- Sacrificial energy absorber in the elbow end stops of a keg-handling robot. In normal work nothing touches it; in an overrun it is crushed once and replaced.
- Two stand side by side, 32 mm apart, inside each rubber buffer of 60 × 30 mm, 50 mm high. The rubber is glued round them and needs at least 2 mm of cover.
- Each stands on a flat cast post with one M6 thread under its centre.
- A pair must absorb 2.1 kJ within 24 mm, so 1.05 kJ falls on each.
- The cast lug that strikes the buffer should see no more than about 65 kN from each.
- Whatever holds it must stay below the crushed length and come out again afterwards.
- Damp surroundings; 8,000 a year.

1.05 kJ over 24 mm needs a mean force of at least 44 kN, and the lug allows 65. A steel tube that folds along its axis gives a fairly even force over its stroke, where rubber or a spring would throw the arm back.

The cup is 22 mm across with a 2.5 mm wall. Its section is π × 19.5 × 2.5 = 153 mm². At a flow stress of about 375 MPa it folds at 57 kN, or 1.4 kJ in 24 mm. That force is an estimate and needs a drop test.

At 46 mm high it leaves 4 mm of rubber above it, and 2 to 4 mm at the sides. A 4 mm floor takes one M6 screw. The screw's head ends 10 mm above the post, well under the 22 mm that remain after the stroke.

I turn it from hot-rolled S235 bar, which folds without cracking; cold-drawn stock has less stretch left. Floor and wall come from one piece, so there is no weld to split. Paint keeps off rust.

The model, in CadQuery:

```python
"""J3 crush cup."""

import cadquery as cq

CLEAR = {4: 4.5, 5: 5.5, 6: 6.6, 8: 9, 10: 11, 12: 13.5, 16: 17.5, 20: 24}

J3_CUP = (22, 2.5, 4, 46)

d, wall, floor, height = J3_CUP

result = (
    cq.Workplane("XY")
    .circle(d / 2)
    .extrude(height)
    .edges("%CIRCLE")
    .chamfer(0.5)
    .faces(">Z")
    .workplane(origin=(0, 0, height))
    .hole(d - 2 * wall, height - floor)
    .faces("<Z")
    .workplane(origin=(0, 0, 0))
    .hole(CLEAR[6], floor + 1)
)
```
